- Upper housing of a boat's turning camera. It joins a smoked dome to the round base below, watertight to IP67.
- Datum: camera axis at the joint with the base; y forward, z up.
- Base: 122 mm across, open inside to 108. Its O-ring, 2.5 mm cord, lies on a circle of 114.5 mm.
- Four M3 screws come up from the base at (±35, −32) and (±33, +34), and reach 4.25 mm above the joint.
- Dome: 75 mm across, with a flange 84 mm across and 1.5 thick. The flange's underside lies at z 15.
- A trim ring, 99 mm across, is bonded on over the flange at z 16.5.
- Inside, a motor reaches 52 mm from the axis up to z 5, and a gear 41.5 mm up to z 12. Both need clearance.
- Sun, spray, knocks.
- One per boat, 150 a year.

No screw should pierce the outside, so all four enter from below and end in blind posts. Cone and posts come as one piece in sintered PA12, which needs no mould at this volume. Paint protects it from the sun.

The outside slopes from 122 mm at the joint to 99 mm at the top, so it meets both neighbours flush. The bottom face runs from 108 to 122 mm and covers the whole O-ring. As sintered it would be too rough to seal, at about Ra 10 µm, so it is filled, painted and rubbed down flat to Ra 1.6 µm before the inserts go in. The floor of the O-ring's groove must be as smooth, which is asked of the base's designer.

At the top a recess, 85.2 mm across and 1.5 deep, takes the dome's flange flush. Outside it, a land about 7 mm wide remains for bonding the ring. The lip under the flange is 1.8 mm thick, which leaves 1.2 mm over the gear. Below it the inside widens to clear the motor.

The posts taper upward and have holes 4 mm wide and 7.5 deep for threaded inserts. The fore and aft pairs are spaced differently, so the cone fits only one way round.

The model, in build123d:

```python
"""Camera cone. Here z starts at the underside of the base, so the joint with the base lies at z 17."""

import math
from build123d import *

INSERT_D, INSERT_LENGTH = 4, 6  # heat-set insert M3
BASE_HIGH = 17
BASE_R = 61
CONE_TOP = 33.5
CONE_R = 49.5
DOME_R = 37.5
DOME_WALL = 1.5
DOME_FLANGE_R = 42
CAMERA_ROOM_R = 54
CONE_POSTS = [(x * side, y) for x, y in ((35, -32), (33, 34)) for side in (-1, 1)]  # close inside the O-ring; they fit one way round
PAN_MOTOR_TOP = 22


def set_in(radius, inset):
    """A radius on the free side of a formed wall, where tight corners fill a little."""
    return radius - (0.8 * inset if inset > 0 else inset)


def outline(corners, inset=0.0, steep=None):
    """A face from corners (u, v, radius), drawn anticlockwise and set in by inset; steep widens the inset of each side."""
    count = len(corners)
    spots = [Vector(u, v) for u, v, _ in corners]
    ways = [(spots[(k + 1) % count] - spots[k]).normalized() for k in range(count)]
    gaps = [inset * s for s in steep or [1] * count]
    path = []
    for k, (_, _, radius) in enumerate(corners):
        a, b = ways[k - 1], ways[k]
        turn = math.atan2(a.cross(b).Z, a.dot(b))
        if abs(turn) < 0.2:
            spot = spots[k] + Vector(-(a + b).Y, (a + b).X).normalized() * ((gaps[k - 1] + gaps[k]) / 2 / math.cos(turn / 2))
        else:
            spot = spots[k] + (b * gaps[k - 1] - a * gaps[k]) / math.sin(turn)
        path.append((spot, set_in(radius, math.copysign(1, turn) * inset) if radius else 0))
    bends = []
    for k, (spot, radius) in enumerate(path):
        a, b = (spot - path[k - 1][0]).normalized(), (path[(k + 1) % count][0] - spot).normalized()
        half = math.radians(a.get_angle(b)) / 2
        reach = radius * math.tan(half)
        bends.append((spot - a * reach, spot + (b - a).normalized() * (radius / math.cos(half) - radius), spot + b * reach) if radius > 0.05 else (spot,))
    edges = []
    for k, bend in enumerate(bends):
        if len(bend) == 3:
            edges.append(Edge.make_three_point_arc(*bend))
        edges.append(Edge.make_line(bend[-1], bends[(k + 1) % count][0]))
    return Face(Wire(edges))


UP = (Align.CENTER, Align.CENTER, Align.MIN)
DOME_FOOT = CONE_TOP - DOME_WALL

with BuildPart() as p:
    # the bottom face seals on the O-ring: filled, painted and rubbed down flat to Ra 1.6
    revolve(Plane.XZ * outline([(CAMERA_ROOM_R, BASE_HIGH, 0), (BASE_R, BASE_HIGH, 0), (CONE_R, CONE_TOP, 0), (DOME_FLANGE_R + 0.6, CONE_TOP, 0), (DOME_FLANGE_R + 0.6, DOME_FOOT, 0),
                                (DOME_R, DOME_FOOT, 0), (DOME_R, DOME_FOOT - 1.8, 0), (46, DOME_FOOT - 1.8, 0), (CAMERA_ROOM_R - 1, PAN_MOTOR_TOP + 1, 0)]), Axis.Z)
    with Locations(*((x, y, BASE_HIGH) for x, y in CONE_POSTS)):
        Cone(5, 3.5, DOME_FOOT - 1.5 - BASE_HIGH, align=UP)
        Cylinder(INSERT_D / 2, INSERT_LENGTH + 1.5, align=UP, mode=Mode.SUBTRACT)

result = p.part
```
